A rice roller turns in two open slots and is lifted out by hand for washing. Each end of its steel shaft needs a bearing piece that stays on the shaft.

Distances run outward from the shaft's shoulder.

- Shaft end: 8 mm diameter, 10.5 mm long, with knurls that stand 0.15 mm proud of it; the shoulder is 11 mm across.
- A locking hook, 3 mm thick, lies from 3.5 to 6.5 mm, and its curved slot is 18.3 mm wide.
- The steel arm that carries the roller lies from 6.5 to 10.5 mm. Its slot is 18.25 mm wide and open to the front.
- A wall stands at 12.5 mm.
- 100 N across the shaft at 35 rpm, wet and without grease. It also keeps the roller from wandering sideways.
- Quantity: 1,000 a year.

Running wet in a steel slot with no grease points to a plastic bearing, and acetal takes up little water and turns cleanly. The journal is turned from bar and its bore reamed to 7.95 mm, so it presses on to the knurled 8 mm shaft and turns with it.

The barrel is 18 mm in diameter, 0.25 mm under the arm's slot, and passes through both hook and arm. It ends flush with the arm's outer face, 2 mm from the wall. A 0.5 mm chamfer there takes off the sharp edge.

Over the 3.5 mm of full diameter in the arm, 100/(18 × 3.5) = 1.6 MPa. At 35 rpm the surface moves at 0.033 m/s, a light duty for acetal.

A collar 24 mm across and 3 mm thick sits on the roller's side of the hook with 0.5 mm of play, and stops the roller from wandering.

The model, in build123d:

```python
"""Roller journal."""

import math
from build123d import *

JOURNAL = 18


def outline(*corners):
    """A closed sketch through corners (u, v) or (u, v, radius)."""
    runs = []
    for k, corner in enumerate(corners):
        here, radius = Vector(*corner[:2]), corner[2] if len(corner) > 2 else 0
        if radius <= 0:
            runs.append([here])
            continue
        back, on = ((Vector(*corners[n % len(corners)][:2]) - here).normalized() for n in (k - 1, k + 1))
        half = math.acos(back.dot(on)) / 2
        reach = radius / math.tan(half)
        runs.append([here + back * reach, here + (back + on).normalized() * (radius / math.sin(half) - radius), here + on * reach])
    edges = []
    for run, following in zip(runs, runs[1:] + runs[:1]):
        if len(run) == 3:
            edges.append(Edge.make_three_point_arc(*run))
        if (following[0] - run[-1]).length > 1e-6:
            edges.append(Edge.make_line(run[-1], following[0]))
    face = Face(Wire(edges))
    return face if face.normal_at().Z > 0 else -face


def turned(profile, plane=Plane.XY, mode=Mode.ADD):
    """Revolves a half section of (radius, height) about the plane's normal."""
    return revolve(Plane(plane.origin, plane.x_dir, -plane.y_dir) * outline(*profile), Axis(plane.origin, plane.z_dir), mode=mode)


JOURNAL_BORE = 7.95


def journal_profile(bore):
    return [(bore / 2 + 0.3, 0), (12, 0), (12, 3), (JOURNAL / 2, 3), (JOURNAL / 2, 10), (JOURNAL / 2 - 0.5, 10.5), (bore / 2, 10.5), (bore / 2, 0.3)]


with BuildPart() as journal:
    turned(journal_profile(JOURNAL_BORE))

result = journal.part
```
